Job: carry drive from the middle of a steered axle out to the joint at one front wheel. There is one each side, so 300 a year.

All distances are from the axle's centre. The drive comes from a spool with a 4.5 mm hexagon hole that ends at 12.7 mm; the opposite shaft comes up to 0.5 mm from the centre in the same hole. Next is a tube with a 5.6 mm bore. A plain bush of 5 mm bore supports the shaft from 57.3 to 62.3 mm, and a fixed carrier's face stands at 63.1 mm with a 7.5 mm opening. The wheel joint's centre is at 71 mm. Its cross is a 5.8 mm square block with a 2 mm hardened pin, 10 mm long, which this shaft must hold at both ends. The wheel's fork, on the same cross, is 10 mm across with a 6 mm gap; its ears are 5 mm wide and reach 2.5 mm past the joint's centre.

A wedged wheel can take the whole drive, 4.3 N m, in either direction. The joint swings to 45 degrees.

With 4.3 N m through a 5 mm bush, strength decides the material. I use 42CrMo4 bar bought at 35 HRC, so nothing distorts in later hardening.

The shaft is one piece, 73 mm long, turned from 10 mm bar. A separate fork would need a cross pin through the thin shank. The inner 13 mm are milled to a hexagon, 4.4 mm across flats, which slides into the spool. There the torque gives 4,300 / (0.188 × 4.4³) = 268 MPa. The 4.98 mm shank, ground to run in the bush, sees 177 MPa from the torque. At 45 degrees the joint also bends it with up to 4.3 × tan 45° = 4.3 N m, or 355 MPa. Together that is √(355² + 3 × 177²) = 470 MPa, about half the yield stress.

The fork has two ears, 5 mm wide with a 6 mm gap, and 2.03 mm holes for the pin. Each takes 4.3 / 0.008 = 540 N, 5.5 mm above the floor of the gap. With the joint's extra pull at 45 degrees that makes about 500 MPa at the root, against a yield near 900. The fork's back starts small and reaches 10 mm only 0.5 mm beyond the carrier's face.

CAD program (CadQuery, mm):

```python
"""Front half shaft. The wheel joint's centre is the origin; the shaft runs toward -z, and the axle's centre is at z = -71."""

import math

import cadquery as cq

SHAFT_D = 4.98  # runs in the 5 mm bush
PIN_RUN = 2.03
BEARING_RING_D = 6.4  # the fork's back starts at this diameter
STOUT_FLANGE_T = 1
DRIVE_HEX_BAR = 4.4
EDGE = 0.3  # lead-ins and broken edges
FORK_D = 10
FORK_GAP = 6
FORK_DEPTH = 5.5
FORK_BACK = 7.6
EAR_W = 5
EAR_R = 2
HALF_SHAFT_FROM, HALF_SHAFT_HEX_L = 0.5, 13
KINGPIN_X = 71
HUB_GAP = 8.9


def turned(section):
    """A half section (radius, z), revolved about z."""
    return cq.Workplane("XZ").polyline(section).close().revolve(360, (0, 0), (0, 1))


def cut_flats(body, across_flats, z0, z1):
    """Six flats on a round shaft."""
    waste = (
        cq.Workplane("XY", origin=(0, 0, z0))
        .circle(across_flats)
        .polygon(6, across_flats / math.cos(math.pi / 6))
        .extrude(z1 - z0)
    )
    return body.cut(waste)


def shaft_end(z, way):
    """The chamfered end of a 5 mm shaft, from the axis outward."""
    return [(0, z), (SHAFT_D / 2 - EDGE, z), (SHAFT_D / 2, z + way * EDGE)]


def step(z, d0, d1):
    return [(d0 / 2, z), (d1 / 2, z)]


FORK_TOP = [(FORK_D / 2, EAR_W / 2), (0, EAR_W / 2)]


def cut_fork(body, bore):
    """Cuts two round-ended ears from a turned head."""
    ears = (
        cq.Workplane("YZ")
        .center(0, (EAR_W / 2 - FORK_D) / 2)
        .rect(EAR_W, EAR_W / 2 + FORK_D)
        .extrude(FORK_D, both=True)
        .edges("|X and >Z")
        .fillet(EAR_R)
    )
    waste = (
        cq.Workplane("YZ")
        .center(0, FORK_D - FORK_DEPTH)
        .rect(2 * FORK_D, 2 * FORK_D)
        .extrude(FORK_D, both=True)
        .cut(ears)
    )
    gap = cq.Workplane("XY", origin=(0, 0, -FORK_DEPTH)).rect(FORK_GAP, 2 * FORK_D).extrude(FORK_D)
    pin = cq.Workplane("YZ").circle(bore / 2).extrude(FORK_D, both=True)
    return body.cut(waste).cut(gap).cut(pin)


FORK_SHOULDER = HUB_GAP - STOUT_FLANGE_T - 0.1
FORK_ON_SHAFT = [*step(-FORK_SHOULDER, SHAFT_D, BEARING_RING_D), (FORK_D / 2, -FORK_BACK + 0.2), *FORK_TOP]
FRONT_SHAFT_END = HALF_SHAFT_FROM - KINGPIN_X
FRONT_HALF_SHAFT_SECTION = [*shaft_end(FRONT_SHAFT_END, 1), *FORK_ON_SHAFT]

shaft = turned(FRONT_HALF_SHAFT_SECTION)
shaft = cut_fork(shaft, PIN_RUN)
shaft = cut_flats(shaft, DRIVE_HEX_BAR, FRONT_SHAFT_END, FRONT_SHAFT_END + HALF_SHAFT_HEX_L)

result = shaft
```
